The tailplane of our foam glider needs its moving rear part. It steers pitch on both sides of the boom from a single servo rod.

- Datum: the hinge axis, in the tailplane's middle plane, and the aircraft's centre plane.
- Opening: 349 mm wide, centred.
- Tailplane at the axis: 9 mm thick; its trailing edge lies 38 mm aft at the centre and 33 mm at the opening's ends.
- Hinges at 46 and 148 mm on each side, leaves 11 × 10.5 × 0.9, knuckles 2.4 in diameter.
- Horn 24 mm right of centre, pointing down. Its 14 × 16 foot and equal back plate are centred 12 aft of the axis and held 4.5 apart by two 4.2 mm bosses: one 4.3 left of the horn's middle and 8 aft of the axis, one 4.3 right and 16 aft.
- Throw 20° each way; full servo travel gives 26°.
- A stalled servo pushes 16.7 N at a pin 14.75 below the axis.
- Outdoor use, 20,000 a year.

One rod has to move both sides, so the elevator is a single piece 346 mm wide, with 1.5 mm free at each end. Bead foam keeps mass down so far behind the balance point, where each gram counts most.

The stalled servo's moment is 16.7 N × 14.75 mm = 0.25 N m. It enters through the horn, so both faces are recessed there. The recesses leave 4.9 mm of foam between foot and back plate, and the bosses let the screws squeeze it by 0.4 mm. The nearest hinge is 22 mm from the horn and takes most of the push.

Both front bevels are 31°, beyond the 26° that the servo can reach, so the surface never jams against the tailplane. Four slits 1.0 mm high take the hinge leaves. The section runs out to a 3.2 mm trailing edge, which our foam moulds still fill.

The part in build123d (millimetres):

```python
"""Elevator, drawn in the aircraft's axes: x to the left from the centre plane, y aft, z up. The hinge axis lies at y = 887, z = -29."""

import functools
import math
from types import SimpleNamespace
from build123d import *

DRAFT = 1  # degrees, on pockets and mouldings
SQUEEZE = 0.4  # by which screwed fittings draw into the foam before they meet
EDGE = 3.2  # trailing edges as thin as foam fills
HINGE_Y, HINGE_Z, HINGE_SWEEP = 391.5, 3.8, 1
FLAP_HINGES, AILERON_HINGES = (70, 153, 236), (301, 400, 498)  # the middle ones take the push of the horns
FLAP_HORN, AILERON_HORN = 135, 383
FLAP_SERVO = -42
AILERON_SERVO = -48.5
FLAP_THROW, AILERON_THROW, FLAP_DOWN = (0, 30), (-20, 20), 28
TAIL_Z, TAIL_TOP = -29, -25  # chord plane of the tailplane, seat of the fin
TAIL = [  # x, leading edge, trailing edge, thickness, rise of the chord plane
    (0, 824, 925, 10, 0), (100, 825, 924, 10, 0), (150, 828, 922, 9.5, 0), (180, 833, 920, 9, 0), (202, 841, 920, 8.5, 1),
    (222, 855, 923, 7, 3), (236, 874, 925, 5.5, 5), (245, 903, 921, 4.5, 6.5)]
ELEVATOR_Y, ELEVATOR_HALF, ELEVATOR_HORN = 887, 173, -24
ELEVATOR_HINGES, ELEVATOR_THROW = (-148, -46, 46, 148), (-20, 20)
SYMMETRIC_FOIL = [(0.88, 0.58), (0.7, 0.88), (0.5, 0.99), (0.3, 1), (0.15, 0.88), (0.06, 0.64), (0.015, 0.34)]
RUDDER_Y, RUDDER_RAKE, RUDDER_HORN = 872, 8, 23
RUDDER_HINGES = (17, 102)
RUDDER_THROW = (-25, 25)
SERVO = SimpleNamespace(length=22.8, width=12.2, ears=32.3, ear_t=2.5, holes=27.8, up=6.8, down=15.9, axis=6.1,
                        collar=11.6, collar_h=4, gear=5.6, spline=4.8, teeth=21, spline_h=3, lead=-11.9)  # 9 g micro servo
ARM_PLANE = 14.25
ARM_HOLES = (9, 11, 13)
OVERTRAVEL = 11  # degrees by which each bevel stands open beyond the throw, so that no servo stalls on it
TAIL_SERVO = (7, 175, -56)  # the output's axis and the ears' seat, left for the rudder and right for the elevator, under the canopy
WIRE, WIRE_BEND, Z_BEND, Z_TIP = 1.2, 1.2, 2.1, 4
RUDDER_CLIMB, RUDDER_CURVE, KINK = 12, 600, 25  # the rod's slope out of the boom, the radius that leads into it, and its last bend from the pin
HORN_BASE = (14, 16)
HORN_H = 12.5
HORN_AFT = 12
HORN_HOLE_Y = -5
HORN_SCREWS = [(4.3, -4), (-4.3, 4)]
HORN_GRIP = 4.5
CLEVIS_SLOT = 9
ROD_END = CLEVIS_SLOT  # a rod fills its clevis's thread, and screws 3 further in, into the fork, or 3 out
LEAF_W, LEAF_L, LEAF_T, KNUCKLE, HINGE_GAP = 11, 10.5, 0.9, 2.4, 0.2


def sin(degrees):
    return math.sin(math.radians(degrees))


def cos(degrees):
    return math.cos(math.radians(degrees))


def tan(degrees):
    return math.tan(math.radians(degrees))


def row_at(rows, t, along=lambda v: v):
    """The row at t, on smooth curves through the rows that never overshoot them."""
    knots = [along(r[0]) for r in rows]
    rates = [[(v - u) / (t1 - t0) for u, v in zip(a[1:], b[1:])] for a, b, t0, t1 in zip(rows, rows[1:], knots, knots[1:])]
    slopes = [rates[0], *([2 * p * q / (p + q) if p * q > 0 else 0 for p, q in zip(a, b)] for a, b in zip(rates, rates[1:])), rates[-1]]
    k = min(max(sum(along(t) > v for v in knots) - 1, 0), len(rows) - 2)
    h = knots[k + 1] - knots[k]
    f = (along(t) - knots[k]) / h
    return (t, *((1 + 2 * f) * (1 - f) ** 2 * a + f * (1 - f) ** 2 * h * p + f * f * (3 - 2 * f) * b + f * f * (f - 1) * h * q
                 for a, b, p, q in zip(rows[k][1:], rows[k + 1][1:], slopes[k], slopes[k + 1])))


def steps(first, last, count, crowd=1.0):
    """Stations from first to last, crowded toward the first by a power."""
    return [first + (last - first) * (k / (count - 1)) ** crowd for k in range(count)]


def curve(points, **more):
    return Edge.make_spline([Vector(p) for p in points], parameters=[float(k) for k in range(len(points) + bool(more))], **more)


def closed(edge, *corners):
    """An open curve, closed by straight lines through the corners."""
    points = [edge @ 1, *map(Vector, corners), edge @ 0]
    return Wire([edge, *(Edge.make_line(a, b) for a, b in zip(points, points[1:]))])


def span_stations(rows, count):
    return steps(rows[-1][0], rows[0][0], count, 1.9)[::-1]


def tail_rows():
    half = [row_at(TAIL, x) for x in span_stations(TAIL, 14)]
    return [(*row[:4], TAIL_Z + row[4]) for row in [*((-r[0], *r[1:]) for r in half[:0:-1]), *half]]


def tail_section(x, lead, trail, thick, z):
    return closed(curve([(x, u, z + v) for u, v in symmetric_foil(lead, trail, thick, EDGE)]))


@functools.cache
def tail_skin():
    return Solid.make_loft([tail_section(*row) for row in tail_rows()])


def symmetric_foil(lead, trail, thick, edge):
    """Points (along the chord, across it) round a symmetric section."""
    side = [(trail, edge / 2), *((lead + (trail - lead) * c, max(thick * t, 1.1 * edge * (c > 0.5)) / 2) for c, t in SYMMETRIC_FOIL)]
    return [*side, (lead, 0), *((u, -v) for u, v in side[::-1])]


def span_box(x, y, z):
    """A box between two values on each axis."""
    return Solid.make_box(x[1] - x[0], y[1] - y[0], z[1] - z[0], Plane((x[0], y[0], z[0])))


def hinge_line(side):
    return Pos(0, HINGE_Y, HINGE_Z) * Rot(0, 0, side * HINGE_SWEEP)


def horn_pin(seat, angle):
    """In a surface's frame: x along the hinge, y aft, the horn toward -z on a seat so far from the axis. Angles are toward the horn."""
    return Vector(0, HORN_AFT + HORN_HOLE_Y, -seat - HORN_H).rotate(Axis.X, -angle)


def wing_linkage(name, side, station, servo_y, throw, drawn, hinges):
    """A four-bar from the arm of a servo that lies flat in the wing, its output toward the tip, to the horn."""
    frame, servo, hole = hinge_line(side) * Pos(side * station, 0, 0), Vector(-side * Z_BEND, servo_y, SERVO.width / 2 - HINGE_Z), ARM_HOLES[0]

    def arm_pin(angle):
        return Vector(0, servo.Y + hole * sin(angle), servo.Z - hole * cos(angle))

    length = (horn_pin(HINGE_Z, sum(throw) / 2) - arm_pin(0)).length

    def arm_angle(angle):
        to = horn_pin(HINGE_Z, angle) - Vector(0, servo.Y, servo.Z)
        return math.degrees(math.atan2(to.Y, -to.Z) - math.acos((hole ** 2 + to.length ** 2 - length ** 2) / (2 * hole * to.length)))

    def rod_angle(angle):
        run = horn_pin(HINGE_Z, angle) - arm_pin(arm_angle(angle))
        return math.degrees(math.atan2(run.Z, run.Y))

    output = Plane((0, 0, 0), x_dir=(0, -1, 0), z_dir=(side, 0, 0)).location * Pos(0, 0, -ARM_PLANE)
    surface = frame * Rot(-drawn, 0, 0)
    return SimpleNamespace(
        name=name, side=side, frame=frame, seat=HINGE_Z, servo=servo, hole=hole, throw=throw, drawn=drawn, hinges=[side * (x - station) for x in hinges],
        surface=surface, horn=surface * Pos(0, HORN_AFT, -HINGE_Z), case=frame * Pos(servo) * output, output=frame * Rot(0, 90, 0),
        arm=frame * Pos(servo) * Rot(arm_angle(drawn) + 180 * (side < 0), 0, 0) * output,
        rod=frame * Pos(servo.X, 0, 0) * Pos(arm_pin(arm_angle(drawn))) * Rot(rod_angle(drawn), 0, 0),
        corners=[Vector(p) for p in ((-Z_BEND, -Z_TIP), (-Z_BEND, 0), (Z_BEND, 0), (Z_BEND, length - ROD_END))], radii=[WIRE_BEND] * 2,
        clevis=frame * Pos(horn_pin(HINGE_Z, drawn)) * Rot(rod_angle(drawn), 0, 0),
        arm_turn=lambda angle: arm_angle(angle) - arm_angle(drawn),
        rod_turn=lambda angle: rod_angle(angle) - rod_angle(drawn) - arm_angle(angle) + arm_angle(drawn))


def tail_linkage(name, side, frame, hole, throw, hinges, climb=0):
    """A long rod, with a clevis at each end, from the arm of an upright servo to the horn. climb: the slope at which it rises out of the boom, if it isn't straight."""
    seat, hub = HORN_GRIP / 2, Vector(side * TAIL_SERVO[0], TAIL_SERVO[1], TAIL_SERVO[2] + ARM_PLANE)

    def pin(angle):
        return (frame * Pos(horn_pin(seat, angle))).position

    def arm_pin(angle):
        return hub + Vector(cos(angle), sin(angle)) * (side * hole)

    def arm_turn(angle):
        to = pin(angle) - hub
        reach = (hole ** 2 + to.length ** 2 - (pin(0) - arm_pin(0)).length ** 2) / (2 * hole * math.hypot(to.X, to.Y))
        return side * math.degrees(math.asin(reach)) - math.degrees(math.atan2(to.X, to.Y))

    def bearing(angle):
        run = pin(angle) - arm_pin(arm_turn(angle))
        return math.degrees(math.atan2(-run.X, run.Y))

    line = [arm_pin(0), pin(0)]
    if climb:
        kink = (frame * Pos(horn_pin(seat, 0)) * Pos(0, -KINK, 0)).position
        line[1:1] = [Vector(kink.X, kink.Y - (kink.Z - hub.Z) / tan(climb), hub.Z), kink]
    first, last = (line[1] - line[0]).normalized(), (line[-1] - line[-2]).normalized()
    rod = Plane(line[0], x_dir=first.cross(Vector(0, 0, 1)), z_dir=Vector(0, 0, 1) - first * first.Z).location
    square = Plane(frame).x_dir.cross(last)
    case = Pos(hub.X, hub.Y, TAIL_SERVO[2]) * Rot(0, 0, -90)
    return SimpleNamespace(
        name=name, side=side, frame=frame, seat=seat, hole=hole, throw=throw, drawn=0, hinges=hinges,
        surface=frame, horn=frame * Pos(0, HORN_AFT, -seat), case=case, output=case, arm=case * Rot(0, 0, 180 * (side < 0)), rod=rod,
        corners=[(rod.inverse() * Pos(p)).position for p in (line[0] + first * ROD_END, *line[1:-1], line[-1] - last * ROD_END)], radii=[RUDDER_CURVE, 4 * WIRE] * bool(climb),
        clevis=Plane(line[-1], x_dir=last.cross(square), z_dir=square).location * Rot(0, 180 * bool(climb), 0),
        arm_turn=arm_turn, rod_turn=lambda angle: bearing(angle) - bearing(0) - arm_turn(angle))


ELEVATOR_LINE = Pos(0, ELEVATOR_Y, TAIL_Z)
RUDDER_FRAME = Plane((0, RUDDER_Y, TAIL_TOP), x_dir=(0, sin(RUDDER_RAKE), cos(RUDDER_RAKE)), z_dir=(-1, 0, 0)).location * Pos(RUDDER_HORN, 0, 0)
CONTROLS = [
    *(wing_linkage(f"{hand} aileron", side, AILERON_HORN, AILERON_SERVO, AILERON_THROW, 0, AILERON_HINGES) for hand, side in (("left", 1), ("right", -1))),
    *(wing_linkage(f"{hand} flap", side, FLAP_HORN, FLAP_SERVO, FLAP_THROW, FLAP_DOWN, FLAP_HINGES) for hand, side in (("left", 1), ("right", -1))),
    tail_linkage("elevator", -1, ELEVATOR_LINE * Pos(ELEVATOR_HORN, 0, 0), ARM_HOLES[0], ELEVATOR_THROW, [x - ELEVATOR_HORN for x in ELEVATOR_HINGES]),
    tail_linkage("rudder", 1, RUDDER_FRAME, ARM_HOLES[1], RUDDER_THROW, RUDDER_HINGES, RUDDER_CLIMB)]
LEFT_AILERON, RIGHT_AILERON, LEFT_FLAP, RIGHT_FLAP, ELEVATOR, RUDDER = CONTROLS
TAIL_CONTROLS = (ELEVATOR, RUDDER)


def hinge_slits(frame, places, way):
    """For each hinge the slit of one leaf, forward (-1) or aft (1) of the axis."""
    y = sorted((-way * 1, way * (LEAF_L + 0.3)))
    return [span_box((x - LEAF_W / 2 - 0.2, x + LEAF_W / 2 + 0.2), y, (-LEAF_T / 2 - 0.05, LEAF_T / 2 + 0.05)).moved(frame) for x in places]


def knuckle_notches(frame, places):
    r = KNUCKLE / 2 + 0.2
    return [span_box((x - LEAF_W / 2 - 0.2, x + LEAF_W / 2 + 0.2), (-r, r), (-20, 20)).moved(frame) for x in places]


skin = tail_skin()
control = ELEVATOR
ends = (-ELEVATOR_HALF - ELEVATOR_HORN, ELEVATOR_HALF - ELEVATOR_HORN)
hand = 1

up, down = (abs(angle) + OVERTRAVEL for angle in control.throw)
land, far, seat = 0.4, 16, control.seat
with BuildPart() as surface:
    with BuildSketch(Plane(control.frame * Plane.YZ.offset(ends[0]).location)):
        Polygon((HINGE_GAP, land), (HINGE_GAP + far * tan(up), land + far), (90, land + far), (90, -land - far),
                (HINGE_GAP + far * tan(down), -land - far), (HINGE_GAP, -land), align=None)
    extrude(amount=ends[1] - ends[0], dir=Plane(control.frame).x_dir)
    add(skin, mode=Mode.INTERSECT)
    add([*hinge_slits(control.frame, control.hinges, 1), *knuckle_notches(control.frame, control.hinges)], mode=Mode.SUBTRACT)
    for z, amount in [(HORN_GRIP - seat + SQUEEZE, 12)] + [(-seat, -12)] * (control in TAIL_CONTROLS):
        with BuildSketch(Plane(control.frame * Pos(0, HORN_AFT + HORN_BASE[1] / 2 + 0.3, z))):  # open toward the hinge
            RectangleRounded(HORN_BASE[0] + 0.6, HORN_BASE[1] + HORN_AFT, 2.3, align=(Align.CENTER, Align.MAX))
        extrude(amount=amount, taper=-DRAFT, mode=Mode.SUBTRACT)
    with Locations(*[control.frame * Pos(hand * x, HORN_AFT + y, 0) for x, y in HORN_SCREWS]):
        Cylinder(2.15, 30, mode=Mode.SUBTRACT)

result = surface.part
```
